Design the seal between a robot's cast base and the steel cover under it. The cover is 284 mm across and 3 mm thick. It sits in a 286 mm recess whose flat floor runs in to a 248 mm opening. Sixteen M4 screws on a 268 mm circle, the first 11.25 degrees from the x axis, pull the cover up. The cover's position allows for 0.8 mm of seal once tightened.

The base stands in coolant splash and oil mist, and the joint must hold IP65. Fitters take the cover off to reach the cables, so the seal has to come away and go back. Nothing moves here. Yearly need: 400.

Oil and coolant point to NBR, and a cover that is reopened points to a loose flat gasket rather than a bead of sealant. At 400 a year a steel-rule die cuts it from sheet in one stroke, with no mould to pay for.

The sheet is 1 mm thick, so the 0.8 mm gap squeezes it by a fifth. The ring runs from 250 to 284 mm in diameter. Before it is squeezed, it stops 1 mm short of the opening all round and ends flush with the cover outside.

That makes a band 17 mm wide. Rubber keeps its volume, so at 0.8 mm thick the band spreads to about 17 / 0.8 = 21 mm, some 4 mm more. Outside, the wall of the recess stops it after 1 mm, so up to about 3 mm goes inward. A lip of up to about 2 mm then shows in the opening, where it lies on the cover and does no harm. The 4.5 mm screw holes leave 6.75 mm of rubber on the inside and 5.75 mm on the outside, so there is an unbroken sealing path past each screw. The screws are 268π / 16 = 53 mm apart.

The part in CadQuery (millimetres):

```python
"""Floor gasket."""

import cadquery as cq

GASKET = 1.0
CLEAR = {3: 3.4, 4: 4.5, 5: 5.5, 6: 6.6, 8: 9, 10: 11}
FLOOR_SCREWS = (268, 16, 11.25)  # bolt circle, count, start angle

pcd, count, start = FLOOR_SCREWS

gasket = (
    cq.Workplane("XY")
    .circle(142)
    .circle(125)
    .extrude(GASKET)
    .cut(
        cq.Workplane("XY")
        .polarArray(pcd / 2, start, 360, count)
        .circle(CLEAR[4] / 2)
        .extrude(GASKET)
    )
)

result = gasket
```
